The moving part of a relay magnet: it rocks 3° on the yoke's edge and closes flat onto the pole. Measure from that edge, minus towards the pole.

The pole is 8 mm across, centred at -10.8. The yoke's leg fills -1.6 to 0. Two ears on it stand 1.4 mm above the seat, with inner faces 10.2 mm either side of the centreline; they are the only guides, sideways and lengthwise. There is no pin.

On top sits a plastic contact carrier, held by two 1.6 mm rivets at -6, 10 mm apart. A spring with 0.5 mm wire pulls down with 5.1 N on the centreline at +2.5, and its hook must not slide off.

Plastic barriers begin at -16; the cover's end wall is at +6.1. The flux alternates at 60 Hz, and little magnetism may remain at switch-off. 500,000 a year.

Annealed DC01 carries the flux well and lets go of it again. One flat plate, 1.2 mm thick, does the job. Pierced and blanked in one stroke, it stays flat enough to close on the pole.

The plate is 24 mm wide and reaches to -14.2, covering all but 0.6 mm of the pole's far edge. Two 1.8 mm holes take the rivets with play. Across both holes 20.4 x 1.2 = 24.5 mm² of iron remain.

Side notches from -1.75 to +0.15 fit round the ears. They leave a 20.1 mm neck, at 24.1 mm² the tightest section for the flux. There is 0.15 mm of play sideways and lengthwise: free to rock, but unable to wander.

Behind the edge a short tail reaches +4.2. At +2 to +3 it narrows to 1.8 mm, and the spring's hook lies in that waist. The spring's moment is 5.1 x 2.5 = 12.75 N mm.

CAD program (FreeCAD, mm):

```python
"""Armature."""

import math

import FreeCAD as App
import Part
from FreeCAD import Vector

PITCH = 10
YOKE_T = 1.6
EAR_IN = 10.2
HOOK_NECK = 1.8
ARM_T, ARM_L, ARM_W, ARM_PLAY = 1.2, 14.2, 24, 0.15
CARRIER_X = -6
RIVET_D = 1.6
RIVET_PLAY = 0.2
SPRING_ARM = 2.5
NECK = EAR_IN - ARM_PLAY
ARMATURE = [(-ARM_L, ARM_W / 2, 1.5), (-YOKE_T - ARM_PLAY, ARM_W / 2, 0.5), (-YOKE_T - ARM_PLAY, NECK, 0.2),
            (ARM_PLAY, NECK, 0.2), (ARM_PLAY, ARM_W / 2, 0.5), (1.7, ARM_W / 2, 0.5), (1.7, 3.5, 1),
            (SPRING_ARM - 0.5, 1.8, 0.5), (SPRING_ARM - 0.5, HOOK_NECK / 2, 0.3), (SPRING_ARM + 0.5, HOOK_NECK / 2, 0.3),
            (SPRING_ARM + 0.5, 1.6, 0.3), (SPRING_ARM + 1.7, 1.6, 0.5)]
RIVET_HOLES = [(CARRIER_X, y, RIVET_D + RIVET_PLAY) for y in (-PITCH / 2, PITCH / 2)]


def whole(half):
    """A half outline and its mirror image."""
    return half + [(x, -y, r) for x, y, r in reversed(half)]


def outline(half):
    """The face inside the whole outline, each corner rounded to its radius."""
    corners = [(Vector(x, y, 0), r) for x, y, r in reversed(whole(half))]
    arcs = []
    for i, (p, r) in enumerate(corners):
        u = (corners[i - 1][0] - p).normalize()
        v = (corners[(i + 1) % len(corners)][0] - p).normalize()
        a = u.getAngle(v) / 2
        middle = (u + v).normalize() * (r / math.sin(a) - r)
        arcs.append((p + u * (r / math.tan(a)), p + middle, p + v * (r / math.tan(a))))
    edges = []
    for i, (start, middle, end) in enumerate(arcs):
        edges.append(Part.LineSegment(arcs[i - 1][2], start).toShape())
        edges.append(Part.Arc(start, middle, end).toShape())
    return Part.Face(Part.Wire(edges))


part = outline(ARMATURE).extrude(Vector(0, 0, ARM_T))
for x, y, d in RIVET_HOLES:
    part = part.cut(Part.makeCylinder(d / 2, ARM_T + 2, Vector(x, y, -1)))

result = part
Part.show(result)
```
